Two 1.5 mm decks of a small robot car are held 24 mm apart by four spacers. This part is one of them.

- Each end takes an M3 x 6 screw through a deck, so 4.5 mm of screw enters.
- Two upright plates, 24.1 mm tall at their shoulders, stand between the same decks and must always end up clamped. The spacer's length therefore has to hold within 0.03 mm.
- The clamped plates push the decks apart, with an estimated pull of up to 130 N on one spacer.
- An encoder disc may turn 3 mm from the spacer's axis, so it must stay within 6 mm across. A servo's side may stand 2.65 mm from one spacer's axis; that spacer can be turned to suit.
- Buyers fit it by hand or with a small spanner.
- 80,000 a year.

The length matters most, because the plates are only 0.1 mm taller than the gap. Facing both ends on a lathe holds that. Free-cutting brass C360 turns and taps quickly, and drawn hexagon bar already has the flats that a spanner needs.

I take 4.7 mm across flats, which is 5.4 mm over the corners and clears the disc. With a flat turned to it, the servo clears too, by 0.3 mm. Outside the M3 thread 12 mm² of brass remains, so 130 N gives 11 MPa.

Each end is tapped 6 mm deep, more than the 4.5 mm that the screw enters, so the screw never bottoms before it clamps. The drill goes on to 8.5 mm to give the tap room for its lead. The thread mouths have a 0.15 mm chamfer, and the hexagon's corners are chamfered at both ends, so no sharp points meet fingers or the decks' finish.

The model, in FreeCAD:

```python
"""Pillar."""

import FreeCAD as App
import Part
from FreeCAD import Vector
from math import cos, radians, sin, tan

deck_gap = 24
m3 = 3
m3_tap_drill = 2.5
hex_af, hex_chamfer = 4.7, 0.3
pillar_thread, pillar_drilled, mouth_chamfer = 6, 8.5, 0.15

origin, z_axis = Vector(0, 0, 0), Vector(0, 0, 1)


def hexagon(across):
    """A hexagon with flats that face y."""
    radius = across / 2 / cos(radians(30))
    corners = [Vector(radius * cos(radians(60 * i)), radius * sin(radians(60 * i)), 0) for i in range(6)]
    return Part.Face(Part.makePolygon(corners + corners[:1]))


def turned(*corners):
    """Half a section through the z axis, from corners (r, z)."""
    points = [Vector(0, r, z) for r, z in corners]
    return Part.Face(Part.makePolygon(points + points[:1]))


pillar = hexagon(hex_af).extrude(Vector(0, 0, deck_gap))
r, c = hex_af / 2, 2 * hex_chamfer
section = turned((0, 0), (r, 0), (r + c, c), (r + c, deck_gap - c), (r, deck_gap), (0, deck_gap))
pillar = pillar.common(section.revolve(origin, z_axis, 360))
point = m3_tap_drill / 2 / tan(radians(59))
for end, way in ((0, 1), (deck_gap, -1)):
    hole = [(0, 0), (m3 / 2 + mouth_chamfer, 0), (m3 / 2, mouth_chamfer), (m3 / 2, pillar_thread), (m3_tap_drill / 2, pillar_thread), (m3_tap_drill / 2, pillar_drilled), (0, pillar_drilled + point)]
    section = turned(*[(r, end + way * z) for r, z in hole])
    pillar = pillar.cut(section.revolve(origin, z_axis, 360))

result = pillar
Part.show(result)
```
